- Carries the servo that turns a small robot arm about its vertical axis.
- Datum: that axis, which is also the servo's output.
- Held at four points on a Ø99.5 circle, at 0, 90, 180 and 270°, each between two hexagon standoffs 4.7 across flats with an M3 stud through.
- Servo, shaft up, lowered in from above: case 40.4 x 20, its middle at x = -10.1, its length along x. Its ears rest on top and have four holes for M3 on 49.5 x 10 about the case's middle.
- The lead's grommet stands 1.5 out of the case's +x end, is 4.6 wide, and lies 22.7 below the ears. It has to pass too.
- Load: 2 N m about the axis at stall; the arm's weight goes through the standoffs.
- Dry rooms. Yearly need: 1,000.

The servo has to drop through, lie on its ears and pass its torque to four standoffs. A flat disc does this, laser-cut from 2 mm 5052-H32 aluminium and anodised.

The window is 40.9 x 20.5 mm, 0.25 mm clear of the case on each side. That keeps the servo near the axis although its ear holes are wide. A notch 5.1 mm wide at the +x end lets the grommet through, so the lead need not be taken off. Beyond the grommet it leaves only 0.25 mm, too little for the lead's 1.3 mm wires, so the servo goes in tilted by about 10°, this end first, and is levelled once the wires are below the plate.

At stall the ears push with 2 / 0.0495 = 40 N at each end, shared by two screws. The strip between cut-out and screw hole is still 2.3 mm wide at its narrowest, beside the notch.

The disc is 110 mm across. The standoffs' centres lie 5.25 mm inside its edge, and their corners reach 2.7 mm, so they seat fully. All screw holes are 3.4 mm.

The model, in CadQuery:

```python
"""Servo plate."""

from math import cos, radians, sin
import cadquery as cq

SHEET = 2
M3 = 3
M3_HOLE = 3.4
SERVO_L = 40.4
SERVO_W = 20
SERVO_OFF = 10.1  # output from the middle of the case
EAR_PITCH = 49.5
EAR_ROW = 10
GROMMET_L = 1.5
GROMMET_W = 4.6
RING_D = 110
RACE_D = 95
RACE_PLAY = 0.75  # round the arm's ball bearing, 95 across, which lies inside the four screws above this plate and shifts to suit the servo
OUTER_PCD = RACE_D + M3 + 2 * RACE_PLAY
WINDOW_PLAY = 0.5  # round the base servo


def polar(r, angle):
    return r * cos(radians(angle)), r * sin(radians(angle))


def four(pcd, start=0):
    """Four places on a circle."""
    return [polar(pcd / 2, start + 90 * k) for k in range(4)]


def corners(dx, dy, x=0, y=0):
    """The corners of a rectangle about (x, y)."""
    return [(x + i * dx / 2, y + j * dy / 2) for i in (-1, 1) for j in (-1, 1)]


EARS = corners(EAR_PITCH, EAR_ROW, -SERVO_OFF)


def window(length, width, r, x):
    """A block with rounded corners, to cut a window about (x, 0)."""
    return (
        cq.Workplane("XY", origin=(x, 0, 0))
        .rect(length, width)
        .extrude(SHEET)
        .edges("|Z")
        .fillet(r)
    )


plate = (
    cq.Workplane("XY")
    .circle(RING_D / 2)
    .pushPoints(four(OUTER_PCD) + EARS)
    .circle(M3_HOLE / 2)
    .extrude(SHEET)
    .cut(window(SERVO_L + WINDOW_PLAY, SERVO_W + WINDOW_PLAY, 1, -SERVO_OFF))
    # lets the lead's grommet through
    .cut(window(2 * GROMMET_L + WINDOW_PLAY, GROMMET_W + WINDOW_PLAY, 0.8, SERVO_L / 2 - SERVO_OFF))
)

result = plate
```
